Between the first gear and the cam of a toy's winding drive runs an intermediate gear that turns freely on a fixed 1.1 mm steel axle. Heights are from the seat it stands on; a boss 5.0 mm up limits it above. It is driven by a nylon pinion of 9 teeth, module 0.3, shift +0.35, 8.55 mm away, with teeth from 3.1 to 5.15 mm; this step is 9:48. It drives a nylon wheel of 45 teeth, module 0.4, shift -0.35, 10.8 mm away, with teeth from 0.3 to 2.7 mm; that step is 9:45. Just under this wheel turns a cam of 9 mm radius on the same axis. The cam takes 68 mN m at stall and turns at 60 rpm. The drive is greased, and the yearly need is 100,000.

Both neighbours are nylon, so I make this one in acetal. One moulding joins the 48-tooth wheel to the 9-tooth pinion, and no joint between them can slip. At stall the pinion's teeth carry 68 / 9 = 7.6 N.

The wheel is 1.4 mm thick and lies inside the width of the pinion that drives it. The small pinion has 2.4 mm of teeth, of which 1.85 mm mesh with the cam's wheel. Its teeth must end above the cam, because their tips reach to 8.5 mm from the cam's axis and the cam to 9. They stop at 0.85 mm. From there a plain 2.7 mm foot goes down past the wheel's rim, with 0.19 mm to spare.

A 3 mm collar, 0.2 mm high, takes the thrust on top. That leaves 0.3 mm of end play. The bore is 1.16 mm. A shallow well in the wheel's face keeps the stub of the moulding gate below the surface.

CAD program (FreeCAD, mm):

```python
"""Second gear."""

import math
import FreeCAD as App
import Part
from FreeCAD import Vector


def polar(centre, radius, angle):
    return Vector(centre[0] + radius * math.cos(math.radians(angle)), centre[1] + radius * math.sin(math.radians(angle)), 0)


GEAR_PLAY = 0.06
STAGES = [(0.3, 9, 40), (0.3, 9, 48), (0.4, 9, 45)]  # module, pinion, wheel: 118.5 to 1
SHIFT, BACKLASH = 0.35, 0.2  # in modules; the backlash comes off the wheels
TRAIN_WAYS = (200, 120, 200)
WHEEL_GATE, GATE_WELL = 2.6, (1.8, 0.5)  # the moulding gate's distance from the axis; the width and depth of its well
AXLE = (1.1, 10.5, 7.9)
SECOND_Z = (0.85, 3.25, 4.65)
COLLAR_HEIGHT, SECOND_FOOT = 0.2, 0.15  # thrust collars; the second gear stands on one that reaches down past the cam wheel


def outline(*parts):
    """A flat face. Each part is a corner or a list of three points for an arc; straight lines join them."""
    runs, edges = [part if isinstance(part, list) else [part] for part in parts], []
    for run, after in zip(runs, runs[1:] + runs[:1]):
        if len(run) > 1:
            edges.append(Part.Arc(*run).toShape())
        if (run[-1] - after[0]).Length > 1e-6:
            edges.append(Part.LineSegment(run[-1], after[0]).toShape())
    return Part.Face(Part.Wire(edges))


def post(at, d, tip, root, draft):
    """A round boss or core pin along z that is d across at its tip and grows toward its root."""
    place, way, length = Vector(at[0], at[1], tip), Vector(0, 0, root - tip), abs(root - tip)
    if draft:
        return Part.makeCone(d / 2, d / 2 + length * math.tan(math.radians(draft)), length, place, way)
    return Part.makeCylinder(d / 2, length, place, way)


def teeth(module, count, shift, turn=0):
    """An involute spur gear's face, with a tooth pointing at turn."""
    pitch, alpha = module * count / 2, math.radians(20)
    base, root, tip = pitch * math.cos(alpha), pitch + (shift - 1.25) * module, pitch + (shift + (0.85 if shift > 0 else 1)) * module

    def half(r):
        press = math.acos(min(1, base / r))
        return math.degrees((math.pi / 2 + 2 * shift * math.tan(alpha) - BACKLASH * (shift < 0)) / count + math.tan(alpha) - alpha - math.tan(press) + press)

    start, parts = max(base, root), []
    flank = (start, (start + tip) / 2, tip)
    for k in range(count):
        a = turn + 360 * k / count
        parts += [
            polar((0, 0), root, a - half(root)),
            [polar((0, 0), r, a - half(r)) for r in flank],
            [polar((0, 0), r, a + half(r)) for r in flank[::-1]],
            polar((0, 0), root, a + half(root)),
        ]
    return outline(*parts)


def pinion_face(stage):
    return teeth(*STAGES[stage][:2], SHIFT, TRAIN_WAYS[stage] + 180)


def wheel_face(stage):
    module, _, count = STAGES[stage]
    return teeth(module, count, -SHIFT, TRAIN_WAYS[stage] + 180 / count)


def gate_well(face):
    """Sinks the gate under a wheel's face, beside its thrust collar."""
    return post((WHEEL_GATE, 0), GATE_WELL[0], face - GATE_WELL[1], face, 10)


stage = 1
foot = SECOND_FOOT

low, web, top = SECOND_Z
wheel = wheel_face(stage).translated(Vector(0, 0, web)).extrude(Vector(0, 0, top - web))
pinion = pinion_face(stage + 1).translated(Vector(0, 0, low)).extrude(Vector(0, 0, web - low))
gear = wheel.multiFuse([
    pinion,
    post((0, 0), 3, top + COLLAR_HEIGHT, top, 0),
    post((0, 0), 2.7, foot, low, 0),
]).removeSplitter()
gear = gear.cut(post((0, 0), AXLE[0] + GEAR_PLAY, low - 1, top + 1, 0))
gear = gear.cut(gate_well(top))

result = gear.removeSplitter()
Part.show(result)
```
